- Pushes a dart out of a toy launcher. A spring drives it, and loading the dart by hand cocks it.
- Datum: the launcher's axis, forward positive, in mm.
- Bore: 6.85 across at 22, widening to 7.5 at −6. At 22 a shoulder with a 5.2 hole stops the plunger.
- Spring: 5.8 outside and 4.9 inside, free length 31, 0.204 N/mm, standing at −6 round a fixed 4.2 mm post that ends at 3.8.
- Dart: 4.8 across with a round end, which pushes the plunger's face back to 10 when latched. The post must stop the face at 9.3.
- The spring should press with 3.5 to 4 N when cocked.
- It slides dry, and it hits the shoulder at every shot.
- Three per toy, 180,000 a year.

It slides dry in a plastic bore and is struck at every shot, so I choose acetal, which is slippery and tough.

The head is 6.6 mm across, which leaves 0.25 mm of play at the narrow end of the bore. Its rim lands on the shoulder, which is open to only 5.2 mm. The head is 3 mm thick. The cocked spring is then 13 mm long and presses with 18 × 0.204 = 3.7 N. A thicker head would guide better but would load the spring more.

Behind it a nose 4 mm across and 2.5 mm long centres the spring with 0.45 mm of room all round. Head and nose together are 5.5 mm, so the nose meets the post just as the face reaches 9.3. A hard push on the dart then goes into the post, not into the spring's coils.

A flat 0.4 mm deep on one side takes the gate, so its vestige cannot scrape the bore.

The part in OpenSCAD (millimetres):

```openscad
// Plunger. Z points forward, and Z = 0 is the face that the dart pushes: it stands at 10 along the launcher's axis when cocked.

$fn = 96;

GATE_RELIEF = 0.4;  // depth of the flat on the head's side: room for the gate's vestige
PLUNGER = [6.6, 3.0, 2.5];  // head diameter, head length, stem length
STEM = 4;
STEM_DRAFT = 5;
eps = 1;

// A round post of diameter d, h long, that narrows upward by the draft.
module post(d, h, draft = 0) {
    cylinder(d1 = d, d2 = d - 2 * h * tan(draft), h = h);
}

module plunger() {
    mirror([0, 0, 1])
        difference() {
            union() {
                post(PLUNGER[0], PLUNGER[1]);
                translate([0, 0, PLUNGER[1]])
                    post(STEM, PLUNGER[2], STEM_DRAFT);
            }
            translate([PLUNGER[0] / 2 - GATE_RELIEF, -PLUNGER[0] / 2, -eps])
                cube([PLUNGER[0], PLUNGER[0], PLUNGER[1] + 2 * eps]);
        }
}

plunger();
```
